Joins a robot's forearm tube to its roll reducer. Distances run forward from the reducer's front face.

Reducer: a turning flange, 110 mm across and 12 thick, takes twelve M4 screws from behind on a 102 mm circle; their heads are 4 mm high, and the fixed housing ends at −18 mm. A 4 mm dowel projects at radius 48. An O-ring in the front face, 38.5 × 2 mm, seals against the collar.

Tube: its end lies at 15 mm, with a 56 mm seat 5.3 deep, eight M5 screws on a 91 mm circle and a 4 mm dowel at radius 45.5.

Inside turns a 20 mm shaft. Its 32 mm bearing, at 10 to 17 mm, must slide, pushed by a wave spring, 4 mm high when free and 2 mm when fitted. Grease behind must not pass into the tube. A 4 mm zeroing pin goes through at radius 48. Counted from it, anticlockwise as seen from the front, the reducer's dowel lies at 90° and the tube's at 180°, the first M4 at 15° and the first M5 at 22.5°.

Emergency stops bend the joint with 620 N m. 400 a year.

Everything here must share one axis, so I turn it from 6061 in two chuckings and drill it afterwards.

A skirt, 120 mm outside, slips over the reducer's 110 mm flange for its full 12 mm and centres the collar. It stops there, 6 mm from the fixed housing, which leaves room for the M4 heads. In front, a 56 mm spigot, 5 long, centres the tube; the tube's seat is deeper, so the faces bear.

The bore steps from back to front: a 30 mm seat for a lip seal, a ledge for the spring, then a 32.02 mm seat in which the bearing slides. Each dowel enters a slot, so it only sets the angle.

620 N m pulls 4 × 620 / (12 × 0.102) = 2.0 kN on the worst M4 and 3.4 kN on the worst M5, both below preload. The M5 threads run through the full 15 mm.

The model, in build123d:

```python
"""Forearm collar."""

import math
from dataclasses import dataclass
from types import SimpleNamespace as Sizes
from build123d import *

PITCH = {3: 0.5, 4: 0.7, 5: 0.8, 6: 1, 8: 1.25, 10: 1.5, 12: 1.75, 16: 2}
FIT = 0.04  # play of a pilot; it comes off the shaft
LEAD = -0.5  # lead-in chamfer: in an outline a third figure under 0 chamfers the corner, one over 0 rounds it
SLOT_PLAY, SLOT_RUN = 0.02, 1  # a dowel's slot is so much wider than its dowel, and so much longer than wide
ZERO_PIN = 4  # each axis is zeroed with a gauge pin, which drops through one link into the next at the joint's zero


@dataclass(frozen=True)
class Holes:
    """Like holes in a face. The plane lies at their mouths, with z out of the metal."""

    plane: Plane
    points: list
    d: float
    depth: float
    kind: str = "drill"  # drill, tap, ream or slot
    through: bool = False
    seat: tuple = (0, 0)  # counterbore: across, deep
    sink: float = 0  # countersink: across
    fine: float = 0  # pitch, if not coarse

    @property
    def pitch(self):
        return self.fine or PITCH[self.d]

    @property
    def core(self):
        """The drill that goes first."""
        return {"drill": self.d, "ream": self.d - 0.2}.get(self.kind) or round(self.d - self.pitch + 0.001, 1)

    @property
    def drilled(self):
        """How deep that drill's full diameter goes."""
        return self.depth + (0 if self.through or self.kind == "drill" else 1 if self.kind == "ream" else 2 * self.pitch)

    def places(self, lift=0):
        """Where a screw's head bears, hole by hole."""
        return [self.plane.location * Pos(u, v, lift - self.seat[1]) for u, v in self.points]


def face(origin, out, x=None):
    """The plane through origin that looks along the named axis."""
    way = {"+X": (1, 0, 0), "-X": (-1, 0, 0), "+Y": (0, 1, 0), "-Y": (0, -1, 0), "+Z": (0, 0, 1), "-Z": (0, 0, -1)}[out]
    return Plane(origin, x or ((0, 1, 0) if "X" in out else (1, 0, 0)), way)


def top(z):
    return face((0, 0, z), "+Z")


def under(z):
    return face((0, 0, z), "-Z")


def polar(radius, angle):
    return radius * math.cos(math.radians(angle)), radius * math.sin(math.radians(angle))


def circle(pcd, count, first=0):
    return [polar(pcd / 2, first + 360 * k / count) for k in range(count)]


def flipped(points):
    """The same points, seen from the other side."""
    return [(u, -v) for u, v in points]


def tapped(plane, points, screw, depth, through=False):
    return Holes(plane, points, screw, depth, "tap", through)


def reamed(plane, points, d, depth, through=False):
    return Holes(plane, points, d, depth, "ream", through)


def slotted(plane, points, dowel_d, depth):
    """For a dowel that only clocks a piece. The slot points through the plane's origin, at the pilot or the other dowel that locates the piece."""
    return Holes(plane, points, dowel_d + SLOT_PLAY, depth, "slot")


BEARINGS = {"688": (8, 16, 5, 10.6), "6804": (20, 32, 7, 23.8), "6812": (60, 78, 10, 66), "63802": (15, 24, 7, 17.8)}  # bore, outside, width, inner ring
SLIP_688, SLIP_6804, SLIP_6812 = (outside + 0.02 for _, outside, *_ in list(BEARINGS.values())[:3])  # G7, for an outer ring that floats or goes in blind
ROLL = Sizes(name="hollow strain wave reducer, size 25, 50:1, 39 N m, sealed, with long keyed input and crossed roller bearing", ratio=50, case=85, case_x=(140, 168), boss=66, boss_x=119,
             bearing_x=173, output=110, out_x=180, input=38, seat=36, hollow=29, input_x=100, case_points=circle(77, 12, 15), out_points=circle(102, 12, 15), dowel=[(0, 48)], zero=[(48, 0)])
SPINDLE_X = ROLL.out_x
TUBE_X = 195
ROOT_D = 120
TUBE_PILOT = 56
COLLAR_L = TUBE_X - SPINDLE_X
COLLAR_SKIRT = ROLL.out_x - ROLL.case_x[1]
COLLAR_SPIGOT = 5
BEND_SEAL = (20, 30, 5)
WAVE_SPRING, SPRING_SEAT = (26, 31.8, 2), 8
COLLAR_PROFILE = [(BEND_SEAL[1], 0, LEAD), (ROLL.output, 0), (ROLL.output, -COLLAR_SKIRT, LEAD), (ROOT_D, -COLLAR_SKIRT, -3), (ROOT_D, COLLAR_L, -2), (TUBE_PILOT - FIT, COLLAR_L),
                  (TUBE_PILOT - FIT, COLLAR_L + COLLAR_SPIGOT, LEAD), (SLIP_6804, COLLAR_L + COLLAR_SPIGOT, -1), (SLIP_6804, SPRING_SEAT), (WAVE_SPRING[0], SPRING_SEAT),
                  (WAVE_SPRING[0], BEND_SEAL[2]), (BEND_SEAL[1], BEND_SEAL[2])]
TUBE_POINTS = circle(91, 8, 22.5)
COLLAR_REDUCER_TAPS, COLLAR_TAPS = tapped(under(0), ROLL.out_points, 4, 9.5), tapped(top(COLLAR_L), TUBE_POINTS, 5, COLLAR_L, True)
ROOT_DOWEL = [(-45.5, 0)]
COLLAR_REDUCER_SLOT, COLLAR_TUBE_SLOT = slotted(under(0), flipped(ROLL.dowel), 4, 7), slotted(top(COLLAR_L), ROOT_DOWEL, 4, 7)
COLLAR_ZERO = reamed(top(COLLAR_L), ROLL.zero, ZERO_PIN, COLLAR_L, True)


def outline(points):
    """A sketch through the points, with their corners rounded or chamfered."""
    with BuildSketch() as sketch:
        Polygon(*[p[:2] for p in points], align=None)
        for u, v, *size in points:
            if size:
                corner = sketch.vertices().sort_by_distance((u, v, 0))[0]
                fillet(corner, size[0]) if size[0] > 0 else chamfer(corner, -size[0])
    return sketch.sketch


def half_section(profile):
    """The sketch of a profile of (diameter, z)."""
    return outline([(d / 2, *rest) for d, *rest in profile])


def turn(profile, plane=Plane.XY, mode=Mode.ADD):
    """Revolves a profile about the plane's z."""
    return revolve(plane.location * Plane.XZ.location * half_section(profile), Axis(plane.origin, plane.z_dir), mode=mode)


def pad(sketch, plane, z0, z1, mode=Mode.ADD, taper=0):
    """Extrudes a sketch from z0 to z1 of the plane."""
    start = plane.offset(z0)
    return extrude(start.location * sketch, abs(z1 - z0), start.z_dir * math.copysign(1, z1 - z0), taper=taper, mode=mode)


def slot_outline(h):
    (at,) = h.points
    with BuildSketch() as slot:
        with Locations(at):
            SlotCenterToCenter(SLOT_RUN, h.d, rotation=math.degrees(math.atan2(at[1], at[0])))
    return slot.sketch


def dowel_slot(h, on=Plane.XY):
    pad(slot_outline(h), Plane(on.location * h.plane.location), 0, -h.depth, Mode.SUBTRACT)


def drill(*patterns, on=Plane.XY):
    """Cuts patterns of holes; on is where their own planes are counted from."""
    for h in patterns:
        mouth = [(h.seat[0], 3), (h.seat[0], -h.seat[1]), (h.d, -h.seat[1])] if h.seat[0] else [(h.sink, 0), (h.d, (h.d - h.sink) / 2)] if h.sink else [(h.d, 0)]
        step = [(h.core, -h.depth), (h.core, -h.drilled)] if h.drilled > h.depth else []
        tip = (0, -h.drilled - (0 if h.through else 0.18 * h.core))
        tool = turn([(0, mouth[0][1]), *mouth, (h.d, -h.depth), *step, tip], mode=Mode.PRIVATE)
        with Locations(*[on.location * h.plane.location * Pos(u, v) for u, v in h.points]):
            add(tool, mode=Mode.SUBTRACT)


with BuildPart() as collar:
    turn(COLLAR_PROFILE)
    dowel_slot(COLLAR_REDUCER_SLOT)
    dowel_slot(COLLAR_TUBE_SLOT)
    drill(COLLAR_REDUCER_TAPS, COLLAR_TAPS, COLLAR_ZERO)

result = collar.part
```
